Under the punch of our turret press stands an anvil. The lower turret turns freely above it and settles onto it by 0.1 mm at each hit, which spares the turret's bearings. That gap has to be right on every machine, although welded frames and turrets differ. I want a piece under the anvil that sets it.

Datum is the punch's centre line on the frame's machined floor. The turret's underside is nominally 125 up, and the anvil is 121.9 high. Its foot is 300 × 140, with two M16 screws into the floor at 125 left and right. The column above the foot is 190 × 140 and brings down up to 300 kN.

Slugs up to 88.9 across fall through a 100 bore in the anvil and then a 110 hole in the floor. They mustn't catch on the way. One for each machine, 120 a year.

The nominal gap is 125 - 121.9 - 0.1 = 3, so this is a flat shim 3 thick. It is laser cut from thicker plate and ground on both faces. Its final thickness follows the height measured on each machine, which is simpler than regrinding the hardened anvil.

Plain S235 is enough. Below the column the pressure is 300 000/(190 × 140 - 9500) = 17.5 N/mm², with the 110 slug hole taken off.

The outline is the foot's own 300 × 140, so the anvil is supported right to its edges and can't rock. Two 17.5 holes at 125 from the middle pass the M16 screws, which also keep the shim in place.

The middle hole is 105, between the anvil's 100 and the floor's 110. The slugs' way therefore widens at each step down, and no edge stands out to catch them.

The part in CadQuery (millimetres):

```python
"""Anvil shim."""

import cadquery as cq

SLUG_HOLE = 110
M16_CLEARANCE = 17.5

ANVIL_W = 140
ANVIL_BORE = 100
SHIM_T = 3
ANVIL_HALF = 150
ANVIL_BOLTS = [(-125, 0), (125, 0)]

result = (
    cq.Workplane("XY")
    .rect(2 * ANVIL_HALF, ANVIL_W)
    .extrude(SHIM_T)
    .edges("|Z")
    .fillet(3)
    .faces(">Z")
    .workplane(origin=(0, 0, SHIM_T))
    .hole((ANVIL_BORE + SLUG_HOLE) / 2)
    .pushPoints(ANVIL_BOLTS)
    .hole(M16_CLEARANCE)
)
```
